- Carries a steel rod across a kalimba's soundboard and passes the tines' vibration into the wood.
- Datum: soundboard surface, directly below the rod's axis.
- The rod is 3 mm in diameter and 113 long. Its axis must lie 9.95 mm up, parallel to the surface.
- Seventeen tines cross the rod, rising 9.6° towards the player. They may touch only the rod.
- Together they press with about 500 N for good, directed 9.6° forward of straight down, so some 83 N pushes the rod towards the player.
- A clamp bar's web stands 19.75 mm behind the axis. The soundboard is 120 mm wide here, its upper edges rounded at R3.
- Added mass dulls the sound.
- Indoors, heated rooms in winter.
- Yearly need: 20,000.

The rod needs a seat that resists the 83 N forward push, in a part that adds little mass. A mahogany strip 9 mm wide, 10 high and 113 long weighs about 5 g.

A groove of 3.1 mm diameter, centred on the 10 mm height, puts its floor at 8.45 mm. The 3 mm rod rests there with its axis at 9.95, and the 0.1 mm of difference leaves room for a drop of glue. The groove's flanks rise about 1.35 mm above the floor and hold the rod against the push.

The top is crowned at R6, so the shoulders fall away to 8 mm, well below the sloping tines. The rod stands about 1.65 mm proud of the groove's edges.

The section is the same from end to end: the strip is sawn, crowned, and grooved with a ball cutter.

The part in CadQuery (millimetres):

```python
"""Bridge."""

import math

import cadquery as cq

RAIL_W, CROWN_R = 9, 6
BRIDGE_L = 113
BRIDGE_H = 10
GROOVE_D = 3.1


def crowned_rail(length, height):
    crown_z = height - CROWN_R
    shoulder_z = 2 * crown_z
    crown_y = math.sqrt(CROWN_R**2 - (shoulder_z - crown_z) ** 2)
    return (
        cq.Workplane("YZ")
        .moveTo(-RAIL_W / 2, 0)
        .lineTo(RAIL_W / 2, 0)
        .lineTo(RAIL_W / 2, shoulder_z)
        .lineTo(crown_y, shoulder_z)
        .threePointArc((0, height), (-crown_y, shoulder_z))
        .lineTo(-RAIL_W / 2, shoulder_z)
        .close()
        .extrude(length / 2, both=True)
    )


groove = (
    cq.Workplane("YZ")
    .center(0, BRIDGE_H)
    .circle(GROOVE_D / 2)
    .extrude(BRIDGE_L / 2, both=True)
)
bridge = crowned_rail(BRIDGE_L, BRIDGE_H).cut(groove)

result = bridge
```
